- Rims two openings in a drone's top shell, seats two flush lids, holds them by magnets and gives a finger access to each lid's starboard edge.
- Datum: x aft, y to starboard, depth below the outer crown (surface supplied).
- Shell: 0.9 mm thick, with openings 0.4 mm outside the lid outlines, and finger cut-outs of 24 × 17.6 mm centred at (155, 164.2) and (290, 164.2).
- Front lid corners: (17.5, 0) R25, (107, ±160) R32, (216, ±160) R48. Rear lid: (235, ±160) R42, (383, ±160) R36.
- Lids: edges 0.4 mm inside these outlines; underside 0.95 mm deep; a stiffening bead 7 to 8.2 mm inside the outlines reaches 3.2 mm deep; guide fins start 6.3 mm inside the outlines.
- Lid magnets: 8 × 2 mm, lower faces 4.4 mm deep, 15.5 mm inward from rim points (62.3, ±80), (131, ±160), (216, ±70), (235, ±70), (312, ±160), (383, ±85).
- A 3 mm cross frame stands under the shell at x 225.
- Load: 40 N of magnet pull on each lid.
- 60 a year.

Two separate rims could shift against each other while the glue sets, so one piece surrounds both openings and sets the lids in line. It is sintered from PA12, because a double-curved lip with twelve magnet seats would need a costly mould for 60 pieces.

The lip is 1.2 mm thick and starts 1.04 mm deep, which leaves 0.14 mm for glue under the shell. It reaches 6 mm inside each outline to carry the lid and generally 10 mm outside for the bond. Its sides are cut back to 339.5 mm overall for a 340 mm build chamber, so the bond is only about 5 mm wide to port and 1.5 mm outboard of each dish. The part is 382 mm long, and about 3% is added for shrinkage, so it does not lie flat in a chamber 340 mm square: it stands on end, turned 45° in plan, and takes about 270 mm each way and 394 mm of height. Placed so, it gains nothing from the cut, and the lip should be widened: with LIP_Y = (-170, 178) it still takes about 270 mm each way, and the bond grows to about 10 mm to port and 5 mm outboard of each dish. Between the openings the lip is 31 mm wide and can be glued to the cross frame.

Each magnet sits in a cup on a 10 mm wide arm under the lip and carries about 40 / 6 = 7 N. Two dishes, 7 mm deep with 1.2 mm walls, let a fingertip under the starboard edges and close the holes there.

CAD program (CadQuery, mm):

```python
"""Hatch frame. x and y are the brief's; z counts upward from the wing's chord plane, and level(x, y, 1) gives the crown."""

import math
import cadquery as cq

HALF_SPAN = 1000
JOINT_Y = 375
NOSE_X, LEAD_SWEEP, NOSE_ROUND = -25, 28.5, 6
TAIL_X, TRAIL_SWEEP, TAIL_ROUND, TRAIL_HALF = 505, 13.1, 20, 1.4
TIP_ROWS = [(870, 0), (905, 2), (935, 10), (960, 30), (979, 62), (991, 105), (997, 150), (HALF_SPAN, 205)]  # y, how far the leading edge falls back
WING_ROWS = [(0, 88, 0.43, 0.54, 1.55, 58, 0.32), (65, 85, 0.41, 0.63, 1.7, 53, 0.33), (110, 76, 0.40, 0.71, 1.8, 43, 0.34),
             (160, 58, 0.38, 0.73, 1.8, 31, 0.34), (220, 42, 0.34, 0.67, 1.8, 21, 0.33), (290, 31, 0.28, 0.59, 1.8, 17, 0.31),
             (JOINT_Y, 27, 0.25, 0.52, 1.75, 16, 0.30), (870, 17, 0.27, 0.52, 1.5, 9, 0.30), (935, 14, 0.28, 0.52, 1.4, 7.5, 0.30),
             (979, 8.5, 0.32, 0.52, 1.3, 5, 0.32), (997, 3.5, 0.38, 0.5, 1.2, 2.8, 0.38), (HALF_SPAN, 1.6, 0.4, 0.5, 1.2, 1.6, 0.4)]
BELLY_NOSE, BELLY_REFLEX = 0.5, 1.4
HALF_STATIONS = (5, 12, 23, 41, 65, 88, 110, 135, 160, 190, 222, 256, 290, 325, 360, 390, 410)
BODY_STATIONS = (*(-y for y in HALF_STATIONS[::-1]), 0, *HALF_STATIONS)
CHORD_POINTS = 16
BODY_SKIN = 0.9
BOND = 0.14
FRONT_HATCH = [(17.5, 0, 25), (107, 160, 32), (216, 160, 48), (216, -160, 48), (107, -160, 32)]
REAR_HATCH = [(235, 160, 42), (383, 160, 36), (383, -160, 36), (235, -160, 42)]
LIP_IN = 6
LIP_OUT = 10
LIP_THICK = 1.2
LIP_Y = (-165, 174.5)  # the lip's ends; (-170, 178) would give a wider bond
MAGNET_D, MAGNET_H, MAGNET_DEPTH, MAGNET_REACH = 8, 2, 4.4, 15.5
FRONT_MAGNETS = [(62.3, 80, -29.2), (131, 160, -90), (216, 70, 180)]  # x, y on the rim, and the way inward
REAR_MAGNETS = [(235, 70, 0), (312, 160, -90), (383, 85, 180)]
FINGER_AT, FINGER_SIZE, FINGER_DEEP, FINGER_WALL = ((155, 164.2), (290, 164.2)), (24, 17.6), 7, 1.2  # a dish under each hatch's starboard edge


def sin(a):
    return math.sin(math.radians(a))


def cos(a):
    return math.cos(math.radians(a))


def tan(a):
    return math.tan(math.radians(a))


def between(rows, at):
    """A table's row at any station, on curves that pass through its rows and never overshoot them."""
    rates = [[(v - u) / (b[0] - a[0]) for u, v in zip(a, b)] for a, b in zip(rows, rows[1:])]
    first = rates[0] if rows[0][0] else [1] + [0] * len(rows[0])  # level on the centreline
    slopes = [first, *([2 * p * q / (p + q) if p * q > 0 else 0 for p, q in zip(a, b)] for a, b in zip(rates, rates[1:])), rates[-1]]
    k = min(max(sum(r[0] <= at for r in rows) - 1, 0), len(rows) - 2)
    h = rows[k + 1][0] - rows[k][0]
    t = (at - rows[k][0]) / h
    return [(1 + 2 * t) * (1 - t) ** 2 * a + t * (1 - t) ** 2 * h * p + t * t * (3 - 2 * t) * b + t * t * (t - 1) * h * q
            for a, b, p, q in zip(rows[k], rows[k + 1], slopes[k], slopes[k + 1])][1:]


def lead(y):
    return NOSE_X + tan(LEAD_SWEEP) * math.hypot(y, NOSE_ROUND) + (between(TIP_ROWS, abs(y))[0] if abs(y) > TIP_ROWS[0][0] else 0)


def trail(y):
    return TAIL_X + tan(TRAIL_SWEEP) * math.hypot(y, TAIL_ROUND)


def wing_row(y):
    return between(WING_ROWS, abs(y))


def aerofoil(s, high, at, nose, reflex, edge):
    """Height of a reflexed section at the fraction s of its chord."""
    if s < at:
        return high * (1 - (1 - max(s, 0) / at) ** 2) ** nose
    u = (s - at) / (1 - at)
    return edge + (high - edge) * (1 - reflex * u * u + (reflex - 1) * u ** 3)


def height(x, y, side):
    crown, at, nose, reflex, belly, belly_at = wing_row(y)
    shape = (crown, at, nose, reflex) if side > 0 else (belly, belly_at, BELLY_NOSE, BELLY_REFLEX)
    return aerofoil((x - lead(y)) / (trail(y) - lead(y)), *shape, TRAIL_HALF)


def normal(x, y, side, step=0.01):
    dx, dy = height(x + step, y, side) - height(x - step, y, side), height(x, y + step, side) - height(x, y - step, side)
    return cq.Vector(-dx, -dy, 2 * step * side).normalized()


def level(x, y, side, depth=0.0):
    """z of the crown (side 1) or the belly (-1), or of a layer so deep under it."""
    return side * height(x, y, side) - depth / normal(x, y, side).z


def on_skin(x, y, side, heading=0):
    """A place on the surface, with z outward."""
    n, way = normal(x, y, side), cq.Vector(cos(heading), sin(heading), 0)
    x_dir = way - cq.Vector(0, 0, way.dot(n) / n.z)
    return cq.Location(cq.Plane(origin=(x, y, level(x, y, side)), xDir=x_dir, normal=n))


def side_points(y, side, depth):
    """One side of the section at y, from the leading edge aft."""
    a, b = lead(y), trail(y)
    points = [cq.Vector(a + depth * min(math.hypot(1, (lead(y + 0.01) - a) / 0.01), 16), y, 0)]
    for k in range(1, CHORD_POINTS + 1):
        x = a + (b - a) * (1 - cos(90 * k / CHORD_POINTS))
        n = normal(x, y, side)
        reach = depth / max(1 - n.y ** 2, 0.1)
        x_in = b - depth if k == CHORD_POINTS else max(x - reach * n.x, points[0].x + 0.6 * (x - a))
        points.append(cq.Vector(x_in, y, side * max(height(x, y, side) - reach * abs(n.z), min(0.35, 0.5 * height(x, y, side)))))
    return points


def curve(points):
    return cq.Edge.makeSpline(points, parameters=list(range(len(points))))


def closed(*edges):
    """A wire of these curves, each joined to the next by a line."""
    return cq.Wire.assembleEdges(
        [e for a, b in zip(edges, edges[1:] + edges[:1]) for e in (a, cq.Edge.makeLine(a.endPoint(), b.startPoint()))])


def hull(depth=0.0):
    """The centre body as a solid, or the room so deep inside it."""
    return cq.Workplane(obj=cq.Solid.makeLoft(
        [closed(curve(side_points(y, 1, depth)[::-1] + side_points(y, -1, depth)[1:])) for y in BODY_STATIONS]))


def layer(stations, side, outer, inner, first=0, last=CHORD_POINTS):
    """What lies between two depths under the crown or the belly."""
    return cq.Workplane(obj=cq.Solid.makeLoft(
        [closed(curve(side_points(y, side, outer)[first:last + 1]), curve(side_points(y, side, inner)[first:last + 1][::-1])) for y in stations]))


def block(x, y, z):
    """A box between three pairs of coordinates."""
    return cq.Workplane("XY").box(x[1] - x[0], y[1] - y[0], z[1] - z[0], centered=False).translate((x[0], y[0], z[0]))


def hatch_outline(rows, grow):
    outline = cq.Wire.makePolygon([cq.Vector(x, y, 0) for x, y, _ in rows[::-1]], close=True)
    for x, y, radius in rows:
        corner = min(outline.Vertices(), key=lambda v: math.dist(v.toTuple(), (x, y, 0)))
        outline = outline.fillet2D(radius, [corner])
    return outline.offset2D(grow)[0]


def hatch_column(rows, grow):
    return cq.Workplane(obj=hatch_outline(rows, grow)).toPending().extrude(100).translate((0, 0, 10))


def finger_column(at, grow, deep):
    """The room over a floor that lies so deep under the crown."""
    floor = cq.Plane(on_skin(*at, 1) * cq.Location((0, 0, -deep)))
    return (
        cq.Workplane("XY")
        .box(FINGER_SIZE[0] + 2 * grow, FINGER_SIZE[1] + 2 * grow, 100, centered=(True, True, False))
        .edges("|Z").fillet(5 + grow)
        .translate((*at, 0))
        .intersect(cq.Workplane(floor).box(300, 300, 200, centered=(True, True, False)))
    )


def magnet_places(rows):
    """Where two magnets meet, with x pointing away from the rim."""
    return [on_skin(x + MAGNET_REACH * cos(way), s * (y + MAGNET_REACH * sin(way)), 1, s * way) * cq.Location((0, 0, -MAGNET_DEPTH))
            for x, y, way in rows for s in (-1, 1)]


def crown_layer(outer, inner):
    return layer(BODY_STATIONS, 1, outer, inner, 1, CHORD_POINTS - 2)


LIP_DEPTH = BODY_SKIN + BOND

ring = hatch_column(FRONT_HATCH, LIP_OUT).union(hatch_column(REAR_HATCH, LIP_OUT))
for at in FINGER_AT:
    ring = ring.union(finger_column(at, 5, FINGER_DEEP))
ring = (
    ring.intersect(block((0, TAIL_X), LIP_Y, (0, 100)))
    .cut(hatch_column(FRONT_HATCH, -LIP_IN))
    .cut(hatch_column(REAR_HATCH, -LIP_IN))
)

# an arm under the lip carries each magnet
arm = (
    cq.Workplane("XY").circle(MAGNET_D / 2 + 1.4).extrude(-(MAGNET_H + 1))
    .union(block((-MAGNET_REACH - 1.5, 0), (-5, 5), (-MAGNET_H - 1, -0.6)))
    .union(block((-MAGNET_REACH - 1.5, -MAGNET_REACH + 1.5), (-5, 5), (-2, MAGNET_DEPTH)))
    .cut(cq.Workplane("XY").circle(MAGNET_D / 2 + 0.1).extrude(-(MAGNET_H + 0.05)))
)

frame = cq.Workplane("XY")
for place in magnet_places(FRONT_MAGNETS + REAR_MAGNETS):
    frame = frame.union(cq.Workplane(obj=arm.val().moved(place)))
for at in FINGER_AT:
    frame = frame.union(finger_column(at, FINGER_WALL, FINGER_DEEP + FINGER_WALL))
frame = frame.intersect(hull(LIP_DEPTH + LIP_THICK / 2))
frame = frame.union(crown_layer(LIP_DEPTH, LIP_DEPTH + LIP_THICK).intersect(ring))
for at in FINGER_AT:
    frame = frame.cut(finger_column(at, 0, FINGER_DEEP))

result = frame
```
